- Closes a sealed box with control electronics on an underground loader.
- Box: aluminium, rim 182 x 170 mm outside, pocket 154 x 142 mm, all flat on top.
- Eight M4 threads, 10 mm deep, 4.5 mm in from the outer edges: four at the corners and four at mid-side.
- Screws are M4 x 10 socket heads.
- A 2 mm O-ring lies in a 1.5 mm deep groove between pocket and screws. It must be squeezed all round.
- Washed down, shaken, -20 to 50 °C. Opened only for repair.
- 180 a year.

The O-ring stands 0.5 mm proud, a quarter of its section, and seals only if the lid stays flat between the screws. With eight screws the longest gap is about 87 mm, and 3 mm sheet is stiff enough to bridge that against a soft 2 mm ring. It also leaves 7 mm of each screw in the 10 mm thread.

The groove is in the box, so the lid can be a plain flat sheet, laser cut without any milling. It covers the whole 182 x 170 mm rim, with corners rounded to 3 mm so they don't cut hands. The eight holes are 4.5 mm, which takes up small errors in the threads.

6061-T6 is the same kind of metal as the box. The two grow alike with heat, and there is no couple of unlike metals between lid and rim.

CAD program (build123d, mm):

```python
"""Module lid."""

from build123d import *

UP = (0, 0, 1)


def rect(x0, x1, y0, y1, r=0):
    return [(x0, y0, r), (x1, y0, r), (x1, y1, r), (x0, y1, r)]


T3 = 3.04
CLEAR = {3: 3.4, 4: 4.5, 12: 13.5, 14: 15, 16: 17.5, 20: 22, 24: 26}
CASE = (182, 170, 40)
LID_SCREWS = [(i * (CASE[0] / 2 - 4.5), j * (CASE[1] / 2 - 4.5)) for i in (-1, 0, 1) for j in (-1, 0, 1) if i or j]


def outline(points):
    """A polygon; a third number rounds that corner."""
    with BuildSketch() as sketch:
        Polygon(*[p[:2] for p in points], align=None)
        for x, y, r in (p for p in points if len(p) > 2 and p[2]):
            fillet(sketch.vertices().sort_by_distance((x, y, 0))[0], r)
    return sketch.sketch


def plate(thickness, shape, holes=(), windows=()):
    """A flat plate: its outline, holes as (diameter, places), and windows as outlines."""
    with BuildPart() as part:
        with BuildSketch():
            add(outline(shape) if isinstance(shape, list) else shape)
            for diameter, places in holes:
                with Locations(*places):
                    Circle(diameter / 2, mode=Mode.SUBTRACT)
            for window in windows:
                add(outline(window), mode=Mode.SUBTRACT)
        extrude(amount=thickness, dir=UP)
    return part.part


length, width, _ = CASE

result = plate(T3, rect(-length / 2, length / 2, -width / 2, width / 2, 3), [(CLEAR[4], LID_SCREWS)])
```
